At the front of a slope mower's lift, two arms must be tied together and must take the push of the tool that hangs on them. All positions are from the axis of the 30 mm bar that carries the tool. Each arm is a pair of 6.35 mm plates, which lie between 248 and 287.5 mm from the machine's middle; their front edges are 20 mm ahead of the axis and run from 187 mm below it to 28 mm above. The tool's hooks grip the bar from 290 mm outward. The tool's back is 27 mm ahead of the axis, stiffened by two 40 mm beams centred 153 mm below and 7 mm above. A 270 kg tool with its mass 426 mm ahead pushes back at the lower beam with 7.4 kN. The arms also get unequal loads on rough ground. Every kilogram here works against the machine's balance. 200 a year.

One flat plate across both pairs of arms ties them and gives the tool a face to lean on. It is 575 mm wide, which covers all four arm plates and clears the hooks by 2.5 mm, and 207 mm high. At 6.35 mm thick it fits the 7 mm between arms and tool.

The lower beam crosses all four arm plates, so most of the 7.4 kN goes straight through the thickness into their edges. The middle therefore needs less steel. Two windows of 180 x 117 mm take out 2 kg and leave 45 mm strips opposite the tool's beams, a 50 mm post between them and 82 mm of solid plate at each arm. Their 25 mm corners keep cracks from starting when the arms twist against each other.

S355 suits that twisting. The plate is laser-cut, and its edges are broken by 0.3 mm.

CAD program (CadQuery, mm):

```python
"""Hitch plate.

x to the right from the machine's middle, y forward, z up from the ground; the axis of the tool's bar is at y = 1053, z = 315.
"""

import cadquery as cq

T5 = 4.76
T6 = 6.35
EDGE_BREAK = 0.3  # on the large plates that a hand meets; too large to tumble, they are brushed at the bench after the laser
SIDES = (-1, 1)  # left, right
HULL_X = 320
HULL_IN = HULL_X - T5
RAIL_X = 220
BAY_W = HULL_IN - RAIL_X
ARM_X, ARM_GAP = RAIL_X + BAY_W / 2, 27
ARM_OUT = ARM_X + ARM_GAP / 2 + T6
HITCH_Y = 1073
HITCH_ZS = (128, 335)


def across(y):
    """The plane at y, with x and z as its axes; it extrudes to the rear."""
    return cq.Workplane("XZ", origin=(0, y, sum(HITCH_ZS) / 2))


brushed = True

height = HITCH_ZS[1] - HITCH_ZS[0]

windows = (
    across(HITCH_Y + T6)
    .pushPoints([(s * (25 + 205) / 2, 0) for s in SIDES])
    .rect(205 - 25, height - 2 * 45)
    .extrude(T6)
    .edges("|Y")
    .fillet(25)
)

plate = (
    across(HITCH_Y + T6)
    .rect(2 * ARM_OUT, height)
    .extrude(T6)
    .edges("|Y")
    .fillet(4)
    .cut(windows)
)

if brushed:
    # The sharp edges that the laser leaves along both faces of a plate.
    plate = plate.faces("<Y or >Y").edges().chamfer(EDGE_BREAK)

result = plate
```
